A sweeping robot's disc brush needs a hub that joins its bristle ring to the drive spindle, turning at 153 rpm on wet floors with up to 2 N m. Heights are taken from the spindle's lower end: the spindle is 16 mm across with two flats 13 mm apart over its first 13 mm and an M6 thread in its end, and the fixed drum above has its face at 14 mm and a boss 38 mm across, with an open 28 mm bore, reaching down to 11 mm. The bristle ring's back is 106 mm outside, 52 mm inside and 6 mm thick, with three 4 mm holes on a radius of 32 mm. The robots need 300 of these hubs a year.

Three hundred a year of a visible, drafted disc justify a small two-part mould, and ABS takes knocks and colour well.

The collar is 115 mm across and its rim 12 mm high, which leaves 2 mm under the drum. Its 3 mm web lies from 5 to 8 mm. The bristle ring nests below it inside the rim, and the drum's boss keeps 3 mm of air above it. The hub round the socket rises to 12 mm, 1 mm into that boss's bore, with 2.8 mm of air all round. Three small bosses on the web give the ring's screws 7 mm of thread.

The hub's socket has two flats and widens upward by 0.25 mm for draft. At 2 N m each flat takes about 2,000/6.2 = 323 N on half its face, 4.65 × 12 mm, or 6 MPa on average. A 4 mm floor under the spindle lets one M6 screw hold the brush, so it changes quickly.

The part in build123d (millimetres):

```python
"""Brush collar. A moulding; the bristle ring sits in its underside."""

import math
from build123d import *

CLEAR = {3: 3.4, 4: 4.5, 5: 5.5, 6: 6.6, 8: 9, 10: 11}  # ISO 273 medium clearance holes
PILOT = 2.7  # for a 3.5 thread-forming screw
COLLAR_D = 115
COLLAR_H = 12
ADD, CUT, KEEP = Mode.ADD, Mode.SUBTRACT, Mode.INTERSECT
MIDDLE = [(0, 0)]


def ring_of(count, radius, start=0):
    """Evenly spaced spots on a circle."""
    turns = [math.radians(start + k * 360 / count) for k in range(count)]
    return [(radius * math.cos(t), radius * math.sin(t)) for t in turns]


def raised(sketch, a, b, mode=ADD, along="z", taper=0):
    """Extrudes a sketch. Its two axes are x, y along z; y, z along x; and x, z along y."""
    plane, way = {"z": (Plane.XY, 1), "x": (Plane.YZ, 1), "y": (Plane.XZ, -1)}[along]
    extrude(plane.offset(way * a) * sketch, amount=abs(b - a), dir=plane.z_dir * way * (1 if b > a else -1), taper=taper, mode=mode)


def panes(spots, width, height, r=0):
    with BuildSketch() as sketch:
        with Locations(*spots):
            RectangleRounded(width, height, r) if r else Rectangle(width, height)
    return sketch.sketch


def pane(u0, u1, v0, v1, r=0):
    return panes([((u0 + u1) / 2, (v0 + v1) / 2)], abs(u1 - u0), abs(v1 - v0), r)


def outline(points, r=0):
    with BuildSketch() as sketch:
        Polygon(*points, align=None)
        if r:
            fillet(sketch.vertices(), r)
    return Sketch([face if face.normal_at().Z > 0 else -face for face in sketch.faces()])


def rounds(spots, d, a, b, mode=ADD, along="z"):
    with BuildSketch() as sketch:
        with Locations(*spots):
            Circle(d / 2)
    raised(sketch.sketch, a, b, mode, along)


def holes(spots, d, a, b, along="z"):
    rounds(spots, d, a, b, CUT, along)


def turned(profile, mode=ADD):
    """Revolves (radius, z) corners about z."""
    revolve(Plane.XZ * outline(profile), Axis.Z, mode=mode)


def flatted(d, across, flats=1):
    """A round with one flat (on +x) or two."""
    with BuildSketch() as sketch:
        Circle(d / 2)
        add(pane(-d / 2 if flats == 1 else -across / 2, across - d / 2 if flats == 1 else across / 2, -d, d), mode=KEEP)
    return sketch.sketch


BRISTLE_SCREWS = ring_of(3, 32)

r = COLLAR_D / 2
with BuildPart() as part:
    turned([(0, 5), (54.3, 5), (54.4, 0), (r - 0.8, 0), (r, 0.8), (r - 0.2, COLLAR_H - 0.8), (r - 1, COLLAR_H), (54.4, COLLAR_H), (54.3, 8), (0, 8)])
    for root, tip in ((5, -4), (8, COLLAR_H)):
        loft([Plane.XY.offset(root) * flatted(22.6, 19.4, 2), Plane.XY.offset(tip) * flatted(22.3, 19.1, 2)])
    with Locations(*[(x, y, 8) for x, y in BRISTLE_SCREWS]):
        Cone(3.9, 3.75, COLLAR_H - 8, align=(Align.CENTER, Align.CENTER, Align.MIN))
    loft([flatted(16.15, 13.15, 2), Plane.XY.offset(COLLAR_H) * flatted(16.4, 13.4, 2)], mode=CUT)
    holes(MIDDLE, CLEAR[6], -4, 0)
    holes(BRISTLE_SCREWS, PILOT, 5, COLLAR_H)

result = part.part
```
